Lamp and camera leads enter a firefighting robot through its front wall, and each needs a firm threaded seat for its cable gland. The gland has an M20 x 1.5 thread on a 20 mm shank, a 26 mm hexagon, and wants at least five full threads. The wall is 6 mm mild steel with a 22 mm hole, whose centre is as near as 30 mm to the wall's side edge. Hose water and heat reach the outside, and no water may pass. 300 a year.

The wall alone can't hold the gland: 6 mm at a pitch of 1.5 mm gives four threads. I add a ring in front of it, turned from S235 so that it welds to the wall.

It is 14 mm long, which gives nine threads. With the 6 mm wall behind it, the gland's 20 mm shank ends flush with the inside.

The outside is 42 mm across. That leaves 11 mm of metal between the weld and the thread, and 9 mm of wall beside the ring for the fillet where the edge is nearest. A 1 mm chamfer leaves a flat face 40 mm across, enough for the hexagon, which measures 30 mm over its corners.

The thread is tapped after welding, because the heat would pull a finished one out of round. The ring is powder coated with the wall.

CAD program (CadQuery, mm):

```python
"""Entry boss."""

import cadquery as cq

ENTRY_L = 14
ENTRY_THREAD = 20


def entry_profile(d):
    return [(d / 2, 0), (21, 0), (21, ENTRY_L - 1), (20, ENTRY_L), (d / 2, ENTRY_L)]


profile = entry_profile(ENTRY_THREAD)

result = cq.Workplane("XZ").polyline(profile).close().revolve(360, (0, 0, 0), (0, 1, 0))
```
